Background: a grabber's rotary drive, a smooth cylinder 30 mm across, must be fixed to the lower deck of an underwater vehicle. A cable leaves its rear end sideways, so its front end enters the holder first, before both go onto the deck. It must come out again for service.

Seen from the front: x right and y up from the drive's axis; z back from the drive's front face.
- The cylinder is two parts screwed together; the joint is at z 25.
- Deck: 12 mm HDPE, top at y -18. M4 screws come up through it at x ±19, z 8 and 32, and reach 7 mm above it.
- A stop for the wrist is screwed on in front, in the plane z 0: M3 screws at (26, -13) and (26, 4.5) reach 6 mm in.
- The turning grabber's hub comes to 1 mm ahead of z 0.

Loads: 3 N m about the axis, and a sideways shove of 181 N, 92 mm ahead of z 0. Sea water. 40 a year, one per vehicle.

A smooth cylinder that must come out again calls for a split clamp. I mill it from 6061 and anodise it. The profile is the same along its length, so outline, bore and the stop's threads come out of one set-up; then a saw cuts the slit.

The block is 40 mm long. It grips 25 mm of the drive's front part and 15 mm of the part behind, so the clamp bridges the joint when the grabber is shoved sideways.

The torque asks for 3 / 0.015 = 200 N of friction at the bore. Two M3 screws across the 3 mm slit, at about 1 kN each, press both halves with 2 kN or more. At a friction of 0.15 that holds 600 N.

The base is 62 mm wide, which makes room for the clamp screws on one side and the stop on the other. Above, a 4 mm wall follows the cylinder.

CAD program (FreeCAD, mm):

```python
"""Wrist clamp. Here z runs forward from the middle of the block, 20 mm behind the drive's front face; x and y are the brief's."""

import math

import FreeCAD as App
import Part
from FreeCAD import Vector

PITCH = {2: 0.4, 3: 0.5, 4: 0.7, 5: 0.8, 6: 1, 8: 1.25, 10: 1.5, 16: 2}
CORE = {2: 1.6, 3: 2.5, 4: 3.3, 5: 4.2, 6: 5, 8: 6.8, 10: 8.5, 16: 14}
CLEAR = {2: 2.4, 3: 3.4, 4: 4.5, 5: 5.5, 6: 6.6, 8: 9}
SLIT = 3  # gap of a split clamp
SLIP = 0.05
LOWER_Z = 44
LOWER_T = 12
LOWER_TOP = LOWER_Z + LOWER_T
DRIVE_D = 30
WRIST_Z = 74
WRIST_BLOCK, WRIST_HOLE, WRIST_CLAMP, WRIST_CLAMP_X = (31, 19, 40), (19, 12), 11, -26  # half width, top, length
STOP_HOLES = [(26, -13), (26, 4.5)]
WRIST_TAP = 9.5
WRIST_CLAMP_TAP = 8
STOP_TAP = 7.5


def corners(x, y, about=0):
    return [(i * x, about + k * y) for i in (-1, 1) for k in (-1, 1)]


def flipped(p):
    return Vector(-p.x, p.y, p.z)


def tapped(size, depth, origin, down):
    """A blind thread from origin along down, drilled two and a half pitches deeper."""
    return [
        Part.makeCylinder(size / 2, depth, origin, down),
        Part.makeCylinder(CORE[size] / 2, depth + 2.5 * PITCH[size], origin, down),
    ]


def drilled(diameter, depth, origin, down):
    return Part.makeCylinder(diameter / 2, depth, origin, down)


(half, top, length), bottom = WRIST_BLOCK, LOWER_TOP - WRIST_Z
shoulder = top / 2
back = -length / 2
corner_r, neck_r = 2, 6.5

# right half of the outline, from the bottom up
foot = Vector(half, bottom, back)
side = Vector(half, shoulder - corner_r, back)
corner_mid = Vector(
    half - corner_r + corner_r * math.cos(math.pi / 4),
    shoulder - corner_r + corner_r * math.sin(math.pi / 4),
    back,
)
corner_end = Vector(half - corner_r, shoulder, back)

# the fillet between the shoulder and the round top
neck_y = shoulder + neck_r
neck_x = math.sqrt((top + neck_r) ** 2 - neck_y ** 2)
neck = Vector(neck_x, neck_y, back)
neck_start = Vector(neck_x, shoulder, back)
ratio = top / (top + neck_r)
neck_end = Vector(neck_x * ratio, neck_y * ratio, back)
toward = (neck_start - neck) + (neck_end - neck)
neck_mid = neck + toward * (neck_r / toward.Length)

profile = [
    Part.LineSegment(flipped(foot), foot),
    Part.LineSegment(foot, side),
    Part.Arc(side, corner_mid, corner_end),
    Part.LineSegment(corner_end, neck_start),
    Part.Arc(neck_start, neck_mid, neck_end),
    Part.Arc(neck_end, Vector(0, top, back), flipped(neck_end)),
    Part.Arc(flipped(neck_end), flipped(neck_mid), flipped(neck_start)),
    Part.LineSegment(flipped(neck_start), flipped(corner_end)),
    Part.Arc(flipped(corner_end), flipped(corner_mid), flipped(side)),
    Part.LineSegment(flipped(side), flipped(foot)),
]
block = Part.Face(Part.Wire([c.toShape() for c in profile])).extrude(Vector(0, 0, length))
block = block.cut(Part.makeCylinder((DRIVE_D + SLIP) / 2, length, Vector(0, 0, back)))
block = block.cut(Part.makeBox(half, SLIT, length, Vector(-half, -SLIT / 2, back)))

holes = []
for z in (-WRIST_CLAMP, WRIST_CLAMP):
    origin = Vector(WRIST_CLAMP_X, shoulder, z)
    holes.append(drilled(CLEAR[3], shoulder, origin, Vector(0, -1, 0)))
    holes += tapped(3, shoulder + WRIST_CLAMP_TAP, origin, Vector(0, -1, 0))
for x, z in corners(*WRIST_HOLE):
    holes += tapped(4, WRIST_TAP, Vector(x, bottom, z), Vector(0, 1, 0))
for x, y in STOP_HOLES:
    holes += tapped(3, STOP_TAP, Vector(x, y, length / 2), Vector(0, 0, -1))
for hole in holes:
    block = block.cut(hole)

result = block.removeSplitter()
Part.show(result)
```
